The earth pin of a UK plug enters the wall socket first, opens its shutters and connects the appliance's earth. Heights are from the plug's face, positive into the plug.

- Blade to BS 1363-1: 8.0 x 4.0 mm, 22.7 long, with the standard's tapered tip.
- Held in a rigid plastic base: a socket of the blade's section, 3.5 deep, then a boss that ends at 5.5 and can take a neck of up to 4 mm.
- Behind the boss it connects to a flat copper terminal, 0.8 thick, with a 2.2 mm hole. The joint must stay tight for life without solder, and must not rely on plastic for its pressure.
- Everything behind the terminal within 2 mm.
- It must carry fault current and years of plugging in.
- 100,000 a year.

A solid pin in C260 brass, cold headed from 7 mm wire, suits both ends of the job: the alloy fills the 8 x 4 blade and is still ductile enough to rivet. The tip's chamfer, 1.6 mm long at 30°, is milled.

The blade's section continues 3.5 mm into the base, so the socket holds it square and its end takes the push of plugging in. From there a round neck of 3.6 mm passes the boss and ends in a shoulder at 5.7, 0.2 above the plastic.

A 2.1 mm tail goes through the terminal's hole and is spread to a head 3.6 across and 0.9 high. The terminal is clamped between head and shoulder, brass on copper, so creep of the plastic cannot loosen it. If the pin is pulled, the terminal catches on the boss.

The model, in FreeCAD:

```python
"""Earth pin."""

import math

import FreeCAD as App
import Part
from FreeCAD import Vector

PIN_T = 4
EARTH_W = 8
EARTH_L = 22.7
TIP_L, TIP_ANGLE = 1.6, 30  # BS 1363-1
SOCKET_DEPTH = 3.5
STAND_OFF = 0.2
TAIL_D = 2.1
HEAD_D = 3.6
HEAD_H = 0.9
BOSS_Z = 5.5
LUG_T = 0.8
PIN_SHOULDER = BOSS_Z + STAND_OFF
COLLAR_D = 3.6


def pin(width, length, neck_d):
    """A solid pin with its chamfered tip; its neck passes the base, so the riveted tail clamps a lug metal to metal."""
    base_z = TIP_L - length
    x, y = width / 2, PIN_T / 2
    shank = Part.makeBox(
        width, PIN_T, length - TIP_L + SOCKET_DEPTH, Vector(-x, -y, base_z)
    )
    inset = TIP_L * math.tan(math.radians(TIP_ANGLE))
    # a wedge narrows along +Y, so it is turned to point down
    tip = Part.makeWedge(
        -x, 0, -y, -y + inset, -x + inset,
        x, TIP_L, y, y - inset, x - inset,
    )
    tip.Placement = App.Placement(
        Vector(0, 0, base_z), App.Rotation(Vector(1, 0, 0), -90)
    )
    neck = Part.makeCylinder(neck_d / 2, PIN_SHOULDER)
    tail = Part.makeCylinder(TAIL_D / 2, PIN_SHOULDER + LUG_T)
    head = Part.makeCylinder(
        HEAD_D / 2, HEAD_H, Vector(0, 0, PIN_SHOULDER + LUG_T)
    )
    return shank.fuse(tip).fuse(neck).fuse(tail).fuse(head).removeSplitter()


def make_earth_pin():
    return pin(EARTH_W, EARTH_L, COLLAR_D)


result = make_earth_pin()
Part.show(result)
```
